2,000 a year are needed of this lid, which shuts a greased gear train in the side of a robot's wrist and steadies one of its shafts. Datum: the wrist's bend axis; x outward from the wrist's middle, y forward, z up.

The wrist's machined face is at x = 58. Its rim takes six M4 screws at (y, z) = (-48, ±53), (-120, ±53) and (-187, ±42). Two 4 mm dowels stand in it at (-160, ±40), and 4 mm out of it.

The wheels end at x = 56, and the pinion that drives them at x = 57. A screw head with washer, 20 across, reaches x = 60.3 on the bend axis. The shaft at y = -134.25, z = 0 ends in a ball bearing, 24 outside and 6 wide, that starts at x = 58. It presses sideways with up to 0.9 kN.

Grease is topped up through an M10 x 1 taper plug, 8 mm long, on the bend axis. A film of sealant between lid and face keeps it in.

A plain lid could be sheet, but this one holds a bearing that keeps gears in mesh. It is therefore milled from 6061 plate, inside first, so that the bearing's seat and the dowels' seats come from one clamping.

The plate is 6 mm thick with a panel 2 mm higher. Two round bosses rise to x = 70. One gives the 6 mm bearing its full depth with 5 mm of metal behind it. The seat sees only 900 / (24 x 6) = 6 MPa. The other boss holds the grease plug, over a 28 mm pocket that clears the screw head. The plug reaches into that pocket: flush with the floor of its recess, at x = 69, it ends at x = 61, only 0.7 mm from the head. Its thread must therefore be tapped so that the plug is tight there, and goes no deeper.

One dowel sits in a round hole. The other sits in a slot 1 mm longer than wide, so it only stops the cover turning and small errors in spacing do no harm.

The outline follows the six screws, and its outer edge is chamfered by 2 mm. Apart from that slot, the shape is symmetrical about its long axis, so one piece fits either side of the wrist.

The part in CadQuery (millimetres):

```python
"""Wrist cover. The program's x, y and z are the brief's y, z and x."""

import math
import cadquery as cq


def polar(radius, *angles, about=(0, 0)):
    return [(about[0] + radius * math.cos(math.radians(a)), about[1] + radius * math.sin(math.radians(a))) for a in angles]


LEAD = 0.5
DOWEL_PLAY = 1  # of two dowels far apart, one locates in a round hole, the other only clocks, in a slot that is so much longer than wide
CLEAR = {4: 4.5}
WRIST_X = 64
WRIST_FACE = 58
CROSS_Y = -134.25
WRIST_COVER = [(0, 0, 58), (-188, 52, 10), (-188, -52, 10)]
WRIST_COVER_SCREWS = [(y, s * z) for y, z in ((-48, 53), (-120, 53), (-187, 42)) for s in (-1, 1)]
WRIST_PANEL, WRIST_BOSS, WRIST_DOWELS = (-180, -42, -47, 47, 10), WRIST_X + 6, [(-160, -40), (-160, 40)]
WRIST_SEAT = (4, WRIST_FACE, WRIST_FACE + 4.5)
BEARINGS = {"6901": (12, 24, 6)}


def hull(discs, z):
    """The outline of a belt round the circles, which are listed anticlockwise."""
    pairs = list(zip(discs, discs[1:] + discs[:1]))
    out = [math.degrees(math.atan2(b[1] - a[1], b[0] - a[0]) - math.acos((a[2] - b[2]) / math.dist(a[:2], b[:2]))) for a, b in pairs]
    outline = cq.Workplane("XY", origin=(0, 0, z)).moveTo(*polar(discs[0][2], out[-1], about=discs[0])[0])
    for k, (a, b) in enumerate(pairs):
        middle = out[k - 1] + (out[k] - out[k - 1]) % 360 / 2
        outline = outline.threePointArc(*polar(a[2], middle, out[k], about=a)).lineTo(*polar(b[2], out[k], about=b)[0])
    return outline.close()


def stepped_hole(point, mouth, *steps, lead=0):
    """The tool for a stepped hole, upwards from its mouth: (diameter, end) for each step."""
    outline, z = [(0, mouth), *([(steps[0][0] / 2 + lead, mouth)] if lead else [])], mouth + lead
    for d, end in steps:
        outline += [(d / 2, z), (d / 2, end)]
        z = end
    outline.append((0, z))
    return cq.Workplane("XZ", origin=(*point, 0)).polyline(outline).close().revolve(360, (0, 0, 0), (0, 1, 0))


cover = hull(WRIST_COVER, WRIST_FACE).extrude(WRIST_X - WRIST_FACE).faces(">Z").edges().chamfer(2)

# raised panel and bosses
x0, x1, y0, y1, r = WRIST_PANEL
panel = (
    cq.Workplane("XY", origin=((x0 + x1) / 2, (y0 + y1) / 2, WRIST_X))
    .rect(x1 - x0, y1 - y0)
    .extrude(2)
    .edges("|Z")
    .fillet(r)
)
top = cq.Workplane("XY", origin=(0, 0, WRIST_X))
cover = (
    cover.union(panel)
    .union(top.circle(21).extrude(WRIST_BOSS - WRIST_X))
    .union(top.center(CROSS_Y, 0).circle(14).extrude(WRIST_BOSS - WRIST_X))
)

# bearing seat and centre hole
cover = cover.cut(
    stepped_hole((CROSS_Y, 0), WRIST_FACE, (BEARINGS["6901"][1], WRIST_FACE + 6.1), (20, WRIST_FACE + 7), lead=LEAD)
).cut(stepped_hole((0, 0), WRIST_FACE, (28, WRIST_FACE + 5), (10, WRIST_BOSS - 1), (28, WRIST_BOSS)))

# a round hole and a slot for the dowels, both H7, with lead-ins
d, mouth, end = WRIST_SEAT
slot = cq.Workplane("XY", origin=(*WRIST_DOWELS[1], mouth))
cover = (
    cover.cut(stepped_hole(WRIST_DOWELS[0], mouth, (d, end), lead=LEAD))
    .cut(slot.slot2D(d + DOWEL_PLAY, d, 90).extrude(end - mouth))
    .cut(slot.slot2D(d + 2 * LEAD + DOWEL_PLAY, d + 2 * LEAD, 90).extrude(2 * LEAD, taper=45))
)

# cover screws
cover = (
    cover.copyWorkplane(cq.Workplane("XY", origin=(0, 0, WRIST_X)))
    .pushPoints(WRIST_COVER_SCREWS)
    .cboreHole(CLEAR[4], 8.5, 2.5)
)

result = cover
```
